The 26 kg battery of a driverless truck stands beside an upright steel plate and is screwed down at one foot only. It needs holding at the top, so that it can't jump or tip when the truck crosses a sill; count on 255 N upward. Its top is flat and 140 mm wide, and begins 25 mm from the plate's face. The plate has two M6 threads, 45 mm above the battery's top and 30 mm apart along the truck. The battery's carrying handle begins 35 mm beyond one of them. Fitters swap batteries, so the part must come off quickly. One per truck, 300 a year.

One bent strip does this: an angle with a 60 mm leg up the plate and a 100 mm leg across the gap, covering 75 mm of the battery's top. It is laser-cut S235, 4 mm thick and 60 wide. Even with all 255 N at the tip of the long leg, the upright leg sees 25.5 N m. Across its two screw holes that makes about 220 MPa, still below yield.

The 60 mm width is centred on the screws and ends 20 mm short of the handle, so the battery can be gripped with the clamp in place. The two holes are 8 mm for M6 screws: the spare 2 mm lets the fitter push the clamp down onto the battery before tightening, and takes up 1 mm either way in the battery's height. The bend has a 4 mm inside radius.

The part in FreeCAD (millimetres):

```python
"""Battery clamp, drawn in its place on the truck: x runs along the truck and z up from the floor; the plate's face is at y = 177, the battery's top at z = 500."""

import math
import FreeCAD as App
import Part
from FreeCAD import Vector

PLATE = 12  # frame plates
HEM = 172
WEB_Y = 165
WEB_OUT = WEB_Y + PLATE
BATTERY_HEIGHT = 328
CLAMP_SCREWS = [(x, HEM + BATTERY_HEIGHT + 45) for x in (-315, -285)]

top, middle = HEM + BATTERY_HEIGHT, sum(x for x, z in CLAMP_SCREWS) / 2
thickness = 4
width = 60
radius = 8  # outside of the bend


def point(y, z):
    """A point of the section, from the clamp's outer corner."""
    return Vector(middle - width / 2, WEB_OUT + y, top + z)


def bend(r):
    """The quarter arc of the bend, from the flat leg to the upright one."""
    mid = radius - r * math.sqrt(0.5)
    return Part.Arc(point(radius, radius - r), point(mid, mid), point(radius - r, radius)).toShape()


section = Part.Wire([
    Part.makeLine(point(100, 0), point(radius, 0)),
    bend(radius),
    Part.makeLine(point(0, radius), point(0, 60)),
    Part.makeLine(point(0, 60), point(thickness, 60)),
    Part.makeLine(point(thickness, 60), point(thickness, radius)),
    bend(radius - thickness),
    Part.makeLine(point(radius, thickness), point(100, thickness)),
    Part.makeLine(point(100, thickness), point(100, 0)),
])
clamp = Part.Face(section).extrude(Vector(width, 0, 0))

for x, z in CLAMP_SCREWS:
    clamp = clamp.cut(Part.makeCylinder(8 / 2, thickness + 2, Vector(x, WEB_OUT - 1, z), Vector(0, 1, 0)))

result = clamp
Part.show(result)
```
